A small bracket has to carry the fixed end of a cable chain behind a robot's bridge. Take the bracket's middle as x = 0, the rear face of the bridge's sheet cover as y = 0 (rearward positive), and the chain's seat as z = 0.

The cover has two captive M3 nuts at x ±7, z -16, and its top edge is at z -4.3. The chain's end piece is 16 mm wide, sits centred on y 11, and its floor covers x -9.5 to 12. It is fixed from above by two M3 x 6 screws at x ±4.5, which have 3 mm left below its floor.

A carriage passes 7 mm ahead of y = 0 at the seat's height, so nothing may reach forward. Chain and cable weigh under 100 g; allow 5 N for tugs as the carriage runs. We need 40 a year.

Two faces at right angles, one on the cover and one under the chain: that is a piece of stock angle. I saw 26 mm from 25.4 x 25.4 x 3 mm aluminium, then drill, tap and anodise it. No bending or milling is needed.

The upper leg reaches 25.4 mm back, and the chain's end piece needs 19. Its 3 mm thickness takes the whole 3 mm of screw that is left, six turns of M3 thread, so no nuts are needed underneath.

The other leg hangs down against the cover, with two 3.4 mm holes 16 mm below the seat. There the screw heads lie clear of both the corner and the lower edge.

5 N on the seat's middle, 11 mm out, is 55 N mm. Across 26 x 3 mm that is about 1.4 MPa.

CAD program (CadQuery, mm):

```python
"""Chain shelf. Stock angle."""

import cadquery as cq

BEAM_BACK = 395
LINK_H = 12
CHAIN_Y, CHAIN_Z, CHAIN_X = 406, 254, -70  # the pin of the fixed end
CHAIN_SCREWS = (14, 23)
SHELF, SHELF_L, SHELF_Z = (25.4, 3), 26, 232  # stock angle under the fixed end
SHELF_X = CHAIN_X - sum(CHAIN_SCREWS) / 2
SHELF_SCREWS = [(SHELF_X + x, SHELF_Z) for x in (-7, 7)]
CLEAR = {2: 2.4, 2.5: 2.9, 3: 3.4, 4: 4.5, 5: 5.5}  # ISO 273 medium

leg, wall = SHELF
shelf = (
    cq.Workplane("YZ")
    .polyline([(0, 0), (leg, 0), (leg, -wall), (wall, -wall), (wall, -leg), (0, -leg)])
    .close()
    .extrude(SHELF_L / 2, both=True)
)
chain_holes = (
    cq.Workplane("XY")
    .pushPoints([(CHAIN_X - x - SHELF_X, CHAIN_Y - BEAM_BACK) for x in CHAIN_SCREWS])
    .circle(3 / 2)
    .extrude(-wall)
)
shelf_holes = (
    cq.Workplane("XZ")
    .pushPoints([(x - SHELF_X, z - CHAIN_Z + LINK_H / 2) for x, z in SHELF_SCREWS])
    .circle(CLEAR[3] / 2)
    .extrude(-wall)
)

result = shelf.cut(chain_holes).cut(shelf_holes)
```
